The body of a small folding quadcopter is two 1.5 mm plates, 21 mm apart, with a narrow waist. Under the arms' thrust the plates try to slide over each other there. An upright part along each edge of the waist has to stop that.

- Both plates have three round-ended slots in line, 6.0 x 1.54 mm, 51 mm apart. The 1.54 mm suits sheet that measures 1.50 mm: the slots are cut 0.04 mm wider than the web's sheet as measured.
- Clear length: 62 mm each way from the middle slot.
- Spacers stand 1.5 mm inboard of the slots' centre line; folded motor mounts pass 3.2 mm outboard of it.
- Speed controllers behind it need cooling air and a way for their leads.
- It must not rattle, and nothing may stand out beyond the plates' outer faces.
- Two per frame, 2,000 a year.

With 1.5 mm to the spacers on one side and slots 1.54 mm wide, a flat sheet 1.5 mm thick is the natural answer. I rout it from phenolic laminate, which can't short the controllers.

Three tabs on each long edge, 4.7 mm wide, push into the slots and end flush with the plates' outer faces. The body between them is 21.1 mm high, 0.1 mm more than the gap, so the plates nip its shoulders when their screws are tightened and it can't buzz. A round relief of 0.8 mm radius at each tab's root takes away the corner that the burr would leave, so the shoulders seat fully.

The web is 112 mm long, which carries it past the outer tabs at both ends. Two windows of 36 x 10 mm lie between the tabs for air and leads, leaving over 5 mm of sheet above and below.

The part in CadQuery (millimetres):

```python
"""Waist web. Drawn flat; Y is up in the frame."""

import cadquery as cq

PLATE = 1.5
GAP = 21  # clear height between the main plates
FINE_R = 0.8  # radius of the reliefs at the tabs' roots, cut with the 1.5 mm burr
TIP_R = 0.6  # outer corners of the web
LEAD_IN = 0.3  # radius on the tabs' corners
SHOULDER_HEIGHT = GAP + 0.1
WEB_TAB = 4.7
WEB_TAB_PITCH = 51
WEB_LENGTH = 112
WEB_WINDOW = (36, 10)  # air and leads for the speed controllers

WEB_TAB_XS = [k * WEB_TAB_PITCH for k in (-1, 0, 1)]


def web_outline(xs, length):
    """The web with tabs into both main plates, and the burr's reliefs at their roots, which let the shoulders seat."""
    end = WEB_LENGTH / 2
    shoulder = SHOULDER_HEIGHT / 2
    tip = GAP / 2 + PLATE
    outline = cq.Workplane("XY").moveTo(-end, -shoulder)
    # the upper edge from left to right, then the lower one from right to left
    for side in (1, -1):
        outline = outline.lineTo(-side * end, side * shoulder)
        for x in xs:
            left, right = x - length / 2, x + length / 2
            outline = (
                outline.lineTo(side * (left - 2 * FINE_R), side * shoulder)
                .threePointArc(
                    (side * (left - FINE_R), side * (shoulder - FINE_R)),
                    (side * left, side * shoulder),
                )
                .lineTo(side * left, side * tip)
                .lineTo(side * right, side * tip)
                .lineTo(side * right, side * shoulder)
                .threePointArc(
                    (side * (right + FINE_R), side * (shoulder - FINE_R)),
                    (side * (right + 2 * FINE_R), side * shoulder),
                )
            )
        outline = outline.lineTo(side * end, side * shoulder)
    return outline.close()


windows = (
    cq.Workplane("XY")
    .rarray(WEB_TAB_PITCH, 1, 2, 1)
    .slot2D(*WEB_WINDOW)
    .extrude(PLATE)
)

web = (
    web_outline(WEB_TAB_XS, WEB_TAB)
    .extrude(PLATE)
    .edges("|Z and (<X or >X)")
    .fillet(TIP_R)
    .edges("|Z and (<Y or >Y)")
    .fillet(LEAD_IN)
    .cut(windows)
)

result = web
```
